A camera slides by hand on two upright posts, and its picture must not shift when someone leans on the bench. Each post stands on a 1.6 mm washer, bore 6.4 mm, over a 3.04 mm plate; its shoulder on that washer is the datum. The plate's hole is 6.2 mm round with two opposite flats 5.6 mm apart and a third flat 2.8 mm from the centre, on the side facing the other post. An M4 screw comes up from below. A clamp 14 mm high, bored 8 mm, slides with its middle between 53.9 and 73.9 mm, and an M3 set screw in it, on the side of the third flat, must be stopped at both ends. The load is half of a 0.24 kg camera unit, up to 45 mm to one side. Forty posts are needed a year, and they are handled and wiped bare.

The load gives 53 N mm, about 1 MPa in an 8 mm bar and a few thousandths of a millimetre of bend, so the clamp's bore settles the diameter. Stainless 303 turns well and can stay bare. The shank is ground to 7.97 mm to slide without rocking, and at 88.4 mm long it stands above the clamp at its highest setting.

The spigot is 4.3 mm long, 0.34 mm less than washer and plate together. The M4 screw therefore pulls the shoulder down and never bottoms on the spigot. Its thread begins in the shank, because a 6 mm spigot with flats has too little wall for it.

Three flats fit the plate's hole in one direction only. The margin is small: turned half round, the spigot is kept out by 0.08 mm at two corners, and a hole cut 0.05 mm large all round lets it in. See that the keyway faces the other post before the M4 screw is tightened. A keyway on the same side, 4.2 mm wide and 23.2 mm long, takes the 3 mm set screw with room to spare, and its ends are the stops. Keyway and flats are milled in one set-up.

The model, in CadQuery:

```python
"""Post. Origin on its shoulder; the keyway and the middle flat look along +x."""

import math
import cadquery as cq

PITCH = {2: 0.4, 2.5: 0.45, 3: 0.5, 4: 0.7}
STAGE_Z = 73
POST_D = 8
POST_TOP = 163
POST_FIT, POST_EDGE = POST_D - 0.03, 0.5
SPIGOT_D, SPIGOT_LEN, SPIGOT_FLAT, SPIGOT_BORE, POST_THREAD = 6, 4.3, 2.7, 4.2, 13
SPIGOT_CUTTER = 3.175  # the spigot's two side flats run out within the foot washer
WASHER_T = 1.6  # a steel washer spreads each post's shoulder over the stage plate
POST_Z = STAGE_Z + WASHER_T
CAMERA_RANGE = (0, 20)  # the clamp's travel up from CLAMP_Z
KEYWAY_W, KEYWAY_FLOOR, KEYWAY_END = 4.2, 2.6, 1.6  # the stop screw runs free however the post stands within its flats' play
CLAMP_Z = 128.5


def between(a, b):
    """Middle and length of a span."""
    return (a + b) / 2, b - a


def turned(points):
    """A round piece from its half section (r, z)."""
    return cq.Workplane("XZ").polyline(points).close().revolve(360, (0, 0, 0), (0, 1, 0))


def bore_tool(d, depth, lead_in):
    """What a drill, reamer or cutter takes out, from z = 0 down."""
    tip = d / 2 / math.tan(math.radians(59))
    return turned([(0, 0), (d / 2 + lead_in, 0), (d / 2, -lead_in), (d / 2, -depth), (0, -depth - tip)])


def tapped_tool(d, depth):
    """A blind thread, drilled four pitches deeper."""
    core = d - PITCH[d]
    drilled = depth + 4 * PITCH[d]
    return turned([(0, 0), (d / 2, 0), (d / 2, -depth), (core / 2, -depth), (core / 2, -drilled), (0, -drilled - 0.3 * core)])


def from_below(tool):
    """A tool turned over to enter the spigot's end."""
    return tool.rotate((0, 0, 0), (1, 0, 0), 180).translate((0, 0, -SPIGOT_LEN))


POST_LEN = POST_TOP - POST_Z
KEYWAY_Z, KEYWAY_LEN = between(CLAMP_Z - POST_Z + CAMERA_RANGE[0] - KEYWAY_END, CLAMP_Z - POST_Z + CAMERA_RANGE[1] + KEYWAY_END)

r, foot = POST_FIT / 2, SPIGOT_D / 2
post = turned([(0, -SPIGOT_LEN), (foot - POST_EDGE, -SPIGOT_LEN), (foot, POST_EDGE - SPIGOT_LEN), (foot, 0), (r, 0), (r, POST_LEN - POST_EDGE), (r - POST_EDGE, POST_LEN), (0, POST_LEN)])

# the spigot only locates; the thread begins in the shank
thread, clear = tapped_tool(4, POST_THREAD), bore_tool(SPIGOT_BORE, SPIGOT_LEN, 0.2)
post = post.cut(from_below(thread)).cut(from_below(clear))

middle_flat = cq.Workplane("XY").box(POST_D, POST_D, SPIGOT_LEN, centered=(False, True, False)).translate((SPIGOT_FLAT, 0, -SPIGOT_LEN))
side_flats = (
    cq.Workplane("YZ")
    .pushPoints([(s * (SPIGOT_FLAT + SPIGOT_CUTTER / 2), -SPIGOT_LEN) for s in (-1, 1)])
    .slot2D(2 * SPIGOT_LEN, SPIGOT_CUTTER, 90)
    .extrude(SPIGOT_D / 2, both=True)
)
keyway = (
    cq.Workplane("YZ")
    .workplane(offset=KEYWAY_FLOOR)
    .center(0, KEYWAY_Z)
    .slot2D(KEYWAY_LEN, KEYWAY_W, 90)
    .extrude(POST_D)
)

result = post.cut(middle_flat).cut(side_flats).cut(keyway)
```
